One link of the robot's folding mast is milled open on one side, and two cable bundles run inside it. Please close that side.

The link's joints are 365 mm apart. Take the first joint's centre as datum, with x toward the other. The open face is flat and 42 mm wide. Round caps, 78 mm across, sit on both joints and stand 8 mm above the face. M3 threads are in the link at x 43, 182.5 and 322, each 15 mm either side of the centre line.

The cover carries no load beyond knocks from branches and hands. It must keep rain out with a sealant that lets it come off again, since the cables are serviced here. We make 20 robots a year, with one such cover each.

A flat plate is enough. It runs from 39.2 to 325.8 mm, so it lifts out past the caps with 0.2 mm to spare at each end, and it is as wide as the link, so no edge sticks out to catch.

I take 5052 sheet, 2 mm thick, cut by laser. This alloy stands up to weather. The screws are 139.5 mm apart along the link, and the thickness has to hold the sealant down between them. At 2 mm the plate stays well below the caps, which meet most knocks first.

Six 3.4 mm holes take button-head screws. The end holes lie 3.8 mm from the edge, enough for a head with a radius of 2.85 mm. The corners are rounded 3 mm. At 287 mm the plate is too long to tumble, so a chamfer mill breaks its edges.

The model, in CadQuery:

```python
"""Lower cover. x and y start at the first joint's centre; z points out of the link's open face, which lies at z 58."""

import cadquery as cq

LOWER_SPAN = 365
CLEAR = {3: 3.4, 4: 4.5, 5: 5.5, 6: 6.6}
BARREL_R = 38
COVER = 2
LOWER_BEAM, LOWER_HALF, LOWER_RIBS = (12, 58), 21, (43, 182.5, 322)
LOWER_COVER_SCREWS = [(x, y) for x in LOWER_RIBS for y in (-15, 15)]

cover = (
    cq.Workplane("XY", origin=(LOWER_SPAN / 2, 0, LOWER_BEAM[1]))
    .rect(LOWER_SPAN - 2 * (BARREL_R + 1.2), 2 * LOWER_HALF)
    .extrude(COVER)
    .edges("|Z")
    .fillet(3)
)
screw_holes = (
    cq.Workplane("XY", origin=(0, 0, LOWER_BEAM[1]))
    .pushPoints(LOWER_COVER_SCREWS)
    .circle(CLEAR[3] / 2)
    .extrude(COVER)
)

result = cover.cut(screw_holes)
```
